I need a cover for the outer end of a shoulder bearing on a handling robot. It keeps oily spray out and limits how far the bearing can wander.

Depths are from the housing's machined outer face, which is 170 across. The bore is 125 H7. The bearing is 125 outside, 70 bore and 24 wide, and its near face lies 14 deep. Its outer ring must be free to float 2 mm toward the cover and no further. Its inner ring turns with the arm, at up to 85°/s, and must touch nothing. There are four M6 threads, 15 deep, on a 144 circle at 45° to the vertical. The bearing puts no steady thrust on the cover. Quantity is 150 a year.

With no steady thrust to carry, strength does not settle the material. I turn the cover from 6061-T6 bar, which cuts quickly and resists the spray, and paint only its outside. The pilot and the face that meets the housing stay bare, as a coat of 0.05 mm would more than fill the pilot's 0.08 mm of play.

A 124.92 pilot enters the bore by 12 mm. Its end is therefore 2 mm from the outer ring, which is exactly the float allowed. The pilot is hollowed to 110 across and 8 deep, leaving a 7.5 mm rim that can meet only the outer ring. The turning inner ring has at least 8 mm of air in front of it.

The flange is 164 across, inside the 170 machined face, and 7 thick under the screw heads. Four 6.6 holes match the threads, and M6 × 20 screws engage by 13 mm. The middle is left solid, 16 mm thick, with a sloped edge outside.

CAD program (FreeCAD, mm):

```python
"""Support cover. The housing's outer face is at z = -312, and the bearing lies toward +z."""

import math
import FreeCAD as App
import Part
from FreeCAD import Vector

EDGE_BREAK = 0.5
CLEARANCE = {3: 3.4, 4: 4.5, 5: 5.5, 6: 6.6, 8: 9, 10: 11, 12: 13.5, 16: 17.5, 20: 22}


def polar(radius, angle):
    return (radius * math.cos(math.radians(angle)), radius * math.sin(math.radians(angle)))


def ring(radius, count, first=0):
    return [polar(radius, first + 360 * k / count) for k in range(count)]


SUPPORT_EYE = (-312, -268)

# A set of cap screws, class 12.9, fitted with thread locker on degreased faces:
# their heads bear at head, and their thread begins at joint.
size, head, joint = 6, -319, SUPPORT_EYE[0]
spots = ring(72, 4, 45)

SUPPORT_BEARING_AT, SUPPORT_FLOAT = -298, 2  # the outer ring floats so far each way
start, end = -324, SUPPORT_BEARING_AT - SUPPORT_FLOAT
flange_r, spigot_r, bore_r = 164 / 2, 124.92 / 2, 110 / 2
floor = -308

# Radius and z round the half section, outside first, with every square outer corner broken.
outline = [
    (112 / 2, start),
    (124 / 2, head),
    (flange_r - EDGE_BREAK, head),
    (flange_r, head + EDGE_BREAK),
    (flange_r, joint - EDGE_BREAK),
    (flange_r - EDGE_BREAK, joint),
    (spigot_r, joint),
    (spigot_r, end - EDGE_BREAK),
    (spigot_r - EDGE_BREAK, end),
    (bore_r + EDGE_BREAK, end),
    (bore_r, end - EDGE_BREAK),
    (bore_r, floor),
    (0, floor),
    (0, start),
]
section = Part.Face(Part.makePolygon([Vector(r, 0, z) for r, z in outline + outline[:1]]))
cover = section.revolve(Vector(0, 0, 0), Vector(0, 0, 1), 360)

holes = [Part.makeCylinder(CLEARANCE[size] / 2, joint - head + 2, Vector(x, y, head - 1)) for x, y in spots]

result = cover.cut(holes)
Part.show(result)
```
